Three screws hold the flow cell of a laboratory detector, and a technician undoes them to change it. None may drop out.

- The cell's front plate is 24 mm thick where the screw passes. Counted from the front, its hole has an M4 thread for 6 mm, then is 4.5 mm wide for 18 mm.
- Behind the plate, flush against it, is an aluminium block with an M4 thread 8 mm deep.
- Undone from the block, the screw must hang loose in the plate and come away with it.
- Tool: a flat screwdriver. Tightening torque is about 300 N mm.
- The front is wiped with alcohol and may catch drips of methanol or acetonitrile.
- Yearly need: 1,800.

A screw that stays in its plate needs a thread at the tip only, and a neck thin enough to slide through the plate's own thread. An M4 thread is about 3.2 mm wide at its crests inside the hole, so the neck is 3 mm.

The neck is 24 mm long, equal to the plate, and the thread is 6 mm long. With the head seated, the whole thread is in the block. Undone, it backs into the 18 mm clearance, where it has 12 mm of free travel and is stopped by the plate's thread.

At 300 N mm the screw pulls with about 300 / (0.2 x 4) = 375 N. The neck is the weakest section and sees 375 / 7.1 = 53 MPa from the pull. The screwdriver also twists it, with at most 16 x 300 / (3.14 x 3^3) = 57 MPa in shear. Together they act like sqrt(53^2 + 3 x 57^2) = 112 MPa, and 303 yields at 190 MPa or more, so the neck holds.

I turn it from 303, which cuts freely, and passivate it against rust. The tip is threaded while the bar is still thick, and the neck is plunged afterwards, so the slender part never carries the threading load. The head is 11 mm across and 7 mm high, so fingers can spin the loosened screw. Its slot is 1.2 mm wide and 2 mm deep.

The model, in build123d:

```python
"""Cell screw."""

from build123d import *

CUT = Mode.SUBTRACT
CELL_FRONT = -71
CELL_FLANGE = -47
CELL_GRIP, CELL_THREAD, CELL_HEAD, CELL_SLOT = CELL_FLANGE - CELL_FRONT, 6, (5.5, 7), (1.2, 2)


def block(xs, ys, zs, mode=Mode.ADD):
    with Locations((xs[0], ys[0], zs[0])):
        Box(xs[1] - xs[0], ys[1] - ys[0], zs[1] - zs[0], align=Align.MIN, mode=mode)


def about(middle, size):
    return middle - size / 2, middle + size / 2


tip, (head, top) = -CELL_GRIP - CELL_THREAD, CELL_HEAD
with BuildPart() as screw:
    with BuildSketch(Plane.XZ):
        Polygon((0, tip), (1.5, tip), (2, tip + 0.5), (2, -CELL_GRIP), (1.5, -CELL_GRIP), (1.5, 0), (head, 0), (head, top), (0, top), align=None)
    revolve()
    block((-head, head), about(0, CELL_SLOT[0]), (top - CELL_SLOT[1], top), CUT)

result = screw.part
```
